This is the middle piece of an immersed chiller pump with two impellers on one upright shaft. It separates the stages and guides the flow of both.

Datum: the shaft's axis, at the top face of the pump's floor plate; y points to the rear.

- The floor plate closes the piece from below at z = 0, a cover from above at z = 26.
- Three M4 screws clamp the stack, at (0, 40) and (±34.6, −20).
- Lower wheel: 48 mm, from z = 1 to 11. It feeds an outlet of 12 mm bore that continues through the cover at (22, 42).
- Upper wheel: 42 mm, from z = 15 to 25. It throws its liquid into the bath.
- Their 13 mm hubs meet at z = 13. Seen from above, they turn counter-clockwise at 4,600 rpm.
- A cooling coil surrounds the pump, 87 mm inside radius, centred at (0, −25).

The lower stage reaches at most 0.7 bar. Liquid is water, glycol or ethanol, −30 to 80 °C. 2,000 a year; small leaks into the bath do no harm.

Two flow passages back to back suit one moulding with a web between them. Everything rises straight from that web, so a two-part tool forms it without slides. PEEK stands the liquid and its temperatures.

Below the web, the 28 mm radius wall is set off-centre. Its gap to the wheel grows from 1.5 to 6.5 mm in the direction of flow, then opens into a 15 mm channel to the outlet. Above, a ring has two side windows, 22 mm wide, through which the upper wheel throws into the bath. A sleeve carries the outlet past that stage.

Walls and web are about 2 mm thick. At 0.7 bar the web, held at 28 mm radius, bends at about 10 MPa, low for PEEK. Its 15 mm hole clears the hubs by 1 mm.

Since small leaks are allowed, the flat ends need no gaskets. The outline tapers to the rear and stays about 5 mm inside the coil.

The part in CadQuery (millimetres):

```python
"""Pump chamber. Pressure volute below the web, suction stage above it.

Here z = 0 is the web's underside, 12 mm above the floor plate's top face.
"""

from math import cos, radians, sin, tan
import cadquery as cq

DRAFT = 1
CLEAR_4 = 4.5
ROD_R = 40
PUMP_WALL = 2
STAGE = 12
PUMP_FRONT = -35
RODS = [(ROD_R * cos(radians(a)), ROD_R * sin(radians(a))) for a in (90, 210, 330)]
OUTLET = (22, 42)
PRESSURE_D = 48
SUCTION_D = 42
HUB_D = 13
PIPE_D = 14
PIPE_WALL = 1
PIPE_BORE = PIPE_D - 2 * PIPE_WALL


def cones(points, d, height, draft):
    """Round bosses or cores of diameter d at their points, growing with the draft along z."""
    cone = cq.Solid.makeCone(d / 2, d / 2 + height * tan(radians(draft)), height)
    return cq.Workplane("XY").pushPoints(points).eachpoint(lambda loc: cone.moved(loc), True, combine=True)


def pump_plate(thickness, holes):
    plate = (
        cq.Workplane("XY")
        .polyline([(-44, PUMP_FRONT), (44, PUMP_FRONT), (32, 53), (-32, 53)])
        .close()
        .extrude(thickness)
        .edges("|Z")
        .fillet(10)
    )
    for points, d in [(RODS, CLEAR_4), *holes]:
        plate = plate.cut(cq.Workplane("XY").pushPoints(points).circle(d / 2).extrude(thickness))
    return plate


def passage(centre, radius, start, end, height):
    """The wall round a chamber and its channel along y, standing on z = 0."""
    length = end[1] - start[1]
    middle = (end[0], (start[1] + end[1]) / 2, 0)

    def body(grow, draft):
        width = PIPE_D + 1 + 2 * grow
        far_width = width + 2 * height * tan(radians(draft))
        channel = (
            cq.Workplane("XY", origin=middle)
            .slot2D(length + width, width, 90)
            .workplane(offset=height)
            .slot2D(length + far_width, far_width, 90)
            .loft(ruled=True)
        )
        return cones([centre], 2 * (radius + grow), height, draft).union(channel)

    return body(PUMP_WALL + 0.2, -0.6).cut(body(0, 0.6))


def sleeves(points, outer, inner, height):
    return cones(points, outer, height, -0.6).cut(cones(points, inner, height, 0.6))


# windows to the bath
sill = 11 - (STAGE - 2) * tan(radians(DRAFT))
windows = (
    cq.Workplane("YZ")
    .polyline([(-sill, 2), (sill, 2), (11, STAGE), (-11, STAGE)])
    .close()
    .extrude(35, both=True)
)
upper = (
    sleeves([(0, 0)], SUCTION_D + 9, SUCTION_D + 4.6, STAGE)
    .cut(windows)
    .union(sleeves([OUTLET], PIPE_BORE + 4.4, PIPE_BORE, STAGE))
    .union(sleeves(RODS, 8.8, CLEAR_4, STAGE))
)
chamber = (
    pump_plate(PUMP_WALL, [([(0, 0)], HUB_D + 2), ([OUTLET], PIPE_BORE)])
    .union(upper.translate((0, 0, PUMP_WALL)))
    .union(passage((1.5, -2), PRESSURE_D / 2 + 4, (OUTLET[0], 0), OUTLET, STAGE).mirror("XY"))
    .union(sleeves(RODS, 8.8, CLEAR_4, STAGE).mirror("XY"))
)

result = chamber
```
